Design the support for the upper nut of a vertical ball screw in a robot's arm. Measured from the screw's axis, with x forward, four level posts with M4 threads stand at (-27, ±42) and (-6, ±38.5). The nut's fixed bearing has a 42 mm body and, on top, a flange 54 mm across and 4 mm thick with six M3 x 10 screws on a 48 mm circle, the first on x. A sheet bracket 2 mm thick stands on the support behind the nut, held by two M4 x 8 screws at (-39, ±23). A screw far below, at (-41.6, 11.7), must stay within reach of a driver 5 mm thick. The nut thrusts with up to 400 N either way, and must be brought into line with a second nut beneath at assembly. The arm's cover leaves 34 mm in front of the axis and 48 mm to each side at the rear posts. 3,000 a year.

The nut's bearing needs a true bore square to its seat, so the plate is milled from 6061 in two set-ups. It is 8 mm thick. The screws of bearing and bracket each reach 6 mm into it, so both get full threads without coming out below.

The 42 mm bore has a lead-in chamfer at the top, where the bearing enters. The four post holes are 4.5 mm wide for M4 screws. That lets the plate shift 0.25 mm any way while the shaft is run through both nuts, before it is tightened. All four posts lie behind the axis, so 400 N of thrust puts 400 × 27 / 21 / 2 = 257 N on each front post and loads each rear one the other way with 57 N, which the M4 screws hold.

The outline stays inside the cover: 31 mm in front of the axis and 46.5 mm to each side at its widest. A 6 mm hole at (-41.6, 11.7) lets the driver through.

The model, in FreeCAD:

```python
"""Nut plate. Carries the ball screw nut's bearing on four posts in the arm.

x counts from the arm's elbow axis and z from the robot's foot, so the screw's axis stands at x = 175, and the plate lies between z = 298 and 306.
"""

import math
import FreeCAD as App
import Part
from FreeCAD import Vector

ARM_2 = 175
CLEAR = {2.5: 2.9, 3: 3.4, 4: 4.5, 5: 5.5, 6: 6.6, 8: 9}
LEAD_IN = 0.5
NUT = {"body": 42, "circle": 48}
NUT_POST = 298
NUT_POSTS = [(148, -42), (148, 42), (169, -38.5), (169, 38.5)]
NUT_PLATE_T = 8
NUT_PLATE_REAR = 124
BRACKET_SCREWS = [(136, -23), (136, 23)]
DRIVER_WAY = 6  # through nut plate and bracket, so that the second roll belt can be tensioned again in service
BELT_PITCH = 3
PINION_TEETH = 20
SPLINE_TEETH = 64
SECOND_BELT = 80
SECOND_HEADING = 19
IDLER_CIRCLE = 60
IDLER_EAR_ANGLE = 55


def polar(r, degrees, about=(0, 0)):
    return about[0] + r * math.cos(math.radians(degrees)), about[1] + r * math.sin(math.radians(degrees))


def circle_of(d, count, first=0, about=(0, 0)):
    return [polar(d / 2, first + 360 * k / count, about) for k in range(count)]


def turned_to(points, heading, about):
    return [polar(v, heading + 90, polar(u, heading, about)) for u, v in points]


def pitch_radius(teeth):
    return teeth * BELT_PITCH / (2 * math.pi)


def belt_span(small, large, teeth):
    """Centre distance at which a belt of so many teeth is taut."""
    step, span = pitch_radius(large) - pitch_radius(small), teeth * BELT_PITCH / 2
    for _ in range(30):
        lean = math.asin(step / span)
        span = ((teeth - (small + large) / 2) * BELT_PITCH - 2 * lean * step) / (2 * math.cos(lean))
    return span


SHAFT_AT = (ARM_2, 0)
IDLER_AT = polar(-belt_span(PINION_TEETH, SPLINE_TEETH, SECOND_BELT), SECOND_HEADING, SHAFT_AT)
IDLER_EARS = circle_of(IDLER_CIRCLE, 2)
IDLER_SCREWS = turned_to(IDLER_EARS, SECOND_HEADING + IDLER_EAR_ANGLE, IDLER_AT)
NUT_SCREWS = circle_of(NUT["circle"], 6, 0, SHAFT_AT)


def outline(points, z):
    """A polygon at a height; the third number rounds that corner."""
    corners = [Vector(x, y, z) for x, y, r in points]
    arcs = []
    for k, corner in enumerate(corners):
        r = points[k][2]
        back = (corners[k - 1] - corner).normalize()
        ahead = (corners[(k + 1) % len(corners)] - corner).normalize()
        half = back.getAngle(ahead) / 2
        reach = r / math.tan(half)
        middle = corner + (back + ahead).normalize() * (r / math.sin(half) - r)
        arcs.append((corner + back * reach, middle, corner + ahead * reach))
    edges = []
    for k, (start, middle, end) in enumerate(arcs):
        edges.append(Part.Arc(start, middle, end).toShape())
        edges.append(Part.LineSegment(end, arcs[(k + 1) % len(arcs)][0]).toShape())
    return Part.Face(Part.Wire(edges))


def mirrored(points):
    return points + [(x, -y, r) for x, y, r in points[::-1]]


def drill(z, points, d, depth):
    """Holes from a height down into the piece."""
    return [Part.makeCylinder(d / 2, depth, Vector(x, y, z), Vector(0, 0, -1)) for x, y in points]


def seat(at, d, mouth, floor):
    """A bore with a lead-in chamfer at its mouth."""
    bore = Part.makeCylinder(d / 2, mouth - LEAD_IN - floor, Vector(*at, floor))
    lead_in = Part.makeCone(d / 2, d / 2 + LEAD_IN, LEAD_IN, Vector(*at, mouth - LEAD_IN))
    return bore.fuse(lead_in)


top = NUT_POST + NUT_PLATE_T
plate = outline(mirrored([(206, 16, 10), (173, 42.5, 5), (156, 46.5, 20), (144, 46.5, 4), (NUT_PLATE_REAR, 27, 5)]), NUT_POST).extrude(Vector(0, 0, NUT_PLATE_T))
plate = plate.cut(seat(SHAFT_AT, NUT["body"], top, NUT_POST))
plate = plate.cut(drill(top, NUT_POSTS, CLEAR[4], NUT_PLATE_T))
plate = plate.cut(drill(top, NUT_SCREWS, 3, NUT_PLATE_T))
plate = plate.cut(drill(top, BRACKET_SCREWS, 4, NUT_PLATE_T))
plate = plate.cut(drill(top, IDLER_SCREWS[:1], DRIVER_WAY, NUT_PLATE_T))

result = plate.removeSplitter()
Part.show(result)
```
